This bracket holds the small motor that moves a printhead toward and away from the wall. The motor is 42 mm square, with a 22 mm pilot and four M3 threads on a 31 mm square, and turns an 8 mm lead screw. It hangs on an upright aluminium plate 6 mm thick that can be tapped. The screw's axis runs parallel to that plate, 25 mm from its face, and the motor's front must stand square to it. The motor sits on the operator's side of the bracket, and the screw leaves toward the wall. The screw pushes or pulls with up to 200 N, and any give shows in the distance between nozzles and wall. Indoors, clean; 200 a year.

Two square faces, one for the plate and one for the motor, are what a stock angle already has. A 44 mm length of 50 x 30 x 5 mm aluminium angle is sawn off, drilled in a jig and reamed for the pilot, with no milling.

The 50 mm leg covers the motor, whose body spans 4 to 46 mm from the plate. The lower motor screws lie 9.5 mm up, so their heads clear the 5 mm foot by nearly 2 mm.

The 200 N act 22.5 mm from the middle of the foot, which is weakest beside its two screw holes. The stress there is 200 x 22.5 / (35 x 5² / 6) = 31 MPa and the give of foot and leg about 0.06 mm, which doesn't matter for a gap of millimetres.

The foot has two 4.5 mm holes for M4 screws, 20 mm from the heel and 28 mm apart, so they stand either side of the lead screw and a key can pass it.

The part in build123d (millimetres):

```python
"""Gap motor bracket, drawn lying on its foot.

The upright plate's face is z = 0, and z points away from it; x runs from the heel toward the wall. RIGHT, WALL and UP are the machine's own directions.
"""

from build123d import *

RIGHT, WALL, UP = Vector(1, 0, 0), Vector(0, 1, 0), Vector(0, 0, 1)


def grid(dx, dy):
    """Four points at the corners of a dx by dy rectangle."""
    return [(x, y) for x in (-dx / 2, dx / 2) for y in (-dy / 2, dy / 2)]


CLEAR = {3: 3.4, 4: 4.5, 5: 5.5, 6: 6.6}
MAST_LEFT = 228
BLOCK_H = 28
LIFT_T = 6
LIFT_RIGHT = MAST_LEFT - BLOCK_H
LIFT_LEFT = LIFT_RIGHT - LIFT_T
NEMA17_PILOT = 22
NEMA17_HOLES = grid(31, 31)
GAP_MOTOR_Y, GAP_MOTOR_Z, GAP_MOTOR_H = 154, 316, 25
GAP_BRACKET_LEGS, GAP_BRACKET_T, GAP_BRACKET_L = (30, 50), 5, 44
GAP_BRACKET_HOLES = [(20, -14), (20, 14)]


def facing(point, normal, along=None):
    return Plane(origin=point, z_dir=normal, x_dir=along).location


def spread(seats, pattern, height=0):
    """The places of a hole pattern on one seat or several."""
    return [seat * Pos(x, y, height) for seat in (seats if isinstance(seats, list) else [seats]) for x, y in pattern]


GAP_BRACKET = facing((LIFT_LEFT, GAP_MOTOR_Y, GAP_MOTOR_Z), -RIGHT, WALL)
GAP_MOTOR = facing((LIFT_LEFT - GAP_MOTOR_H, GAP_MOTOR_Y, GAP_MOTOR_Z), WALL, UP)


def at(piece, places):
    """Places of the layout, as seen from a piece's own origin."""
    return Locations(*(piece.inverse() * place for place in (places if isinstance(places, list) else [places])))


def outline(points):
    with BuildSketch(mode=Mode.PRIVATE) as sketch:
        with BuildLine():
            Polyline(*points, close=True)
        make_face()
    return sketch.sketch


def angle_section(w, h, t):
    return outline([(0, 0), (w, 0), (w, t), (t, t), (t, h), (0, h)])


with BuildPart() as bracket:
    extrude(Plane.XZ * angle_section(*GAP_BRACKET_LEGS, GAP_BRACKET_T), amount=GAP_BRACKET_L / 2, both=True)
    with Locations(*GAP_BRACKET_HOLES):
        Hole(CLEAR[4] / 2, GAP_BRACKET_T)
    with at(GAP_BRACKET, GAP_MOTOR):
        Hole(NEMA17_PILOT / 2, GAP_BRACKET_T)
    with at(GAP_BRACKET, spread(GAP_MOTOR, NEMA17_HOLES)):
        Hole(CLEAR[3] / 2, GAP_BRACKET_T)

result = bracket.part
```
